- Sits behind a UV-C tube in an enclosed pipetting robot. It throws the light down and forward into the work area, and keeps direct rays off the part of the lid right above the tube.
- Datum: the tube's axis and the front face of the bulkhead behind it.
- The tube is 16 mm across and 288 long; its axis is 24 mm in front of the bulkhead.
- Two lamp holders stand against this part, each on one M3 screw at x = ±149, 13 mm below the axis.
- Lamp leads pass back through 7 mm rubber sleeves at x = ±162, 11.5 mm above the axis.
- The deck lies 299 mm below and reaches 343 mm forward.
- A bar in the lid passes 26.5 mm above the axis. A moving head passes 27 mm below it.
- Annual need: 300.

Bare aluminium reflects UV-C well where paint would absorb it, so this is bright 5052-H32 sheet, 1.21 mm thick, laser-cut, folded and left unpainted.

The section has three faces. The back lies on the bulkhead, from 19 mm below the tube's axis to 21 above it, which stays 8 mm over the moving head. The roof runs forward 40 mm, past the tube, and keeps 5.5 mm from the lid's bar. A front lip then slopes down 11 mm over 10 mm forward. From the tube's axis, direct light can leave at no more than about 21 degrees above level; from the underside of the 16 mm tube it can leave at up to about 37. The lip still shades the lid over the lamp; the lid's front part still gets some.

The part is 340 mm long and reaches past both lamp holders and the lead sleeves. The holders' screws go through the back face into the bulkhead, and two more screws at x = ±100 hold the reflector on its own while a holder is changed.

The part in build123d (millimetres):

```python
"""Reflector, in the robot's coordinates: the tube's axis runs along x at y = 50, z = 407, the bulkhead's front face is y = 74, and forward is -y."""

from build123d import *

ADD = Mode.ADD
CUT = Mode.SUBTRACT
BACK = (0, 1, 0)
SIDES = (-1, 1)
THIN = 1.21
CLEAR = {2: 2.4, 2.5: 2.9, 3: 3.4, 4: 4.5, 5: 5.5, 6: 6.6}
BULKHEAD_Y = 74
UV_Y, UV_Z, UV_L, UV_HALF, UV_ROOF = 50, 407, 288, 170, 428
LAMP_LEAD = (UV_L / 2 + 18, UV_Z + 11.5)
SLEEVE_D = 7


def at_y(y, points):
    return [(x, y, z) for x, z in points]


REFLECTOR_SCREWS = [(100 * s, UV_Z - 13) for s in SIDES]
UV_HOLDERS = [(s * (UV_L / 2 + 5), UV_Z - 13) for s in SIDES]


def facing(at, way, x_dir=None):
    """The place at a point whose own z runs along way."""
    return Plane(origin=at, z_dir=way, x_dir=x_dir).location


def outline(points, mode=ADD):
    """A closed outline in the open sketch; a third number rounds that corner."""
    face = Face(Wire.make_polygon([p[:2] for p in points]))
    for p in points:
        if len(p) > 2 and p[2]:
            face = face.fillet_2d(p[2], [face.vertices().sort_by_distance(p[:2])[0]])
    add(face if face.normal_at().Z > 0 else -face, mode=mode)


def folded(line, t, r=None):
    """The section of a bent sheet in the open sketch: the metal lies to the left of the line, and bends have the inside radius r."""
    r, line = r or t, [Vector(*p) for p in line]
    ways = [(b - a).normalized() for a, b in zip(line, line[1:])]
    near, far = [], []
    for p, a, b in zip(line, ways[:1] + ways, ways + ways[-1:]):
        turn, q = a.cross(b).Z, p + Vector(-a.Y - b.Y, a.X + b.X) * (t / (1 + a.dot(b)))
        radii = (0, 0) if abs(turn) < 1e-9 else (r + t, r) if turn > 0 else (r, r + t)
        near.append((p.X, p.Y, radii[0]))
        far.append((q.X, q.Y, radii[1]))
    outline(near + far[::-1])


def pegs(points, way, d, length, mode=ADD):
    """Cylinders that stand on the points and run along way."""
    with Locations(*[facing(p, way) for p in points]):
        Cylinder(d / 2, length, align=(Align.CENTER, Align.CENTER, Align.MIN), mode=mode)


def drilled(points, face, d, depth):
    """Holes into the face that looks along `face`."""
    pegs(points, -Vector(face), d, depth, CUT)


with BuildPart() as part:
    with BuildSketch(Plane.YZ):
        folded([(BULKHEAD_Y, UV_Z - 19), (BULKHEAD_Y, UV_ROOF), (UV_Y - 16, UV_ROOF), (UV_Y - 26, UV_ROOF - 11)], THIN)
    extrude(amount=UV_HALF, both=True)
    drilled(at_y(BULKHEAD_Y, REFLECTOR_SCREWS + UV_HOLDERS), BACK, CLEAR[3], THIN)
    drilled([(s * LAMP_LEAD[0], BULKHEAD_Y, LAMP_LEAD[1]) for s in SIDES], BACK, SLEEVE_D, THIN)

result = part.part
```
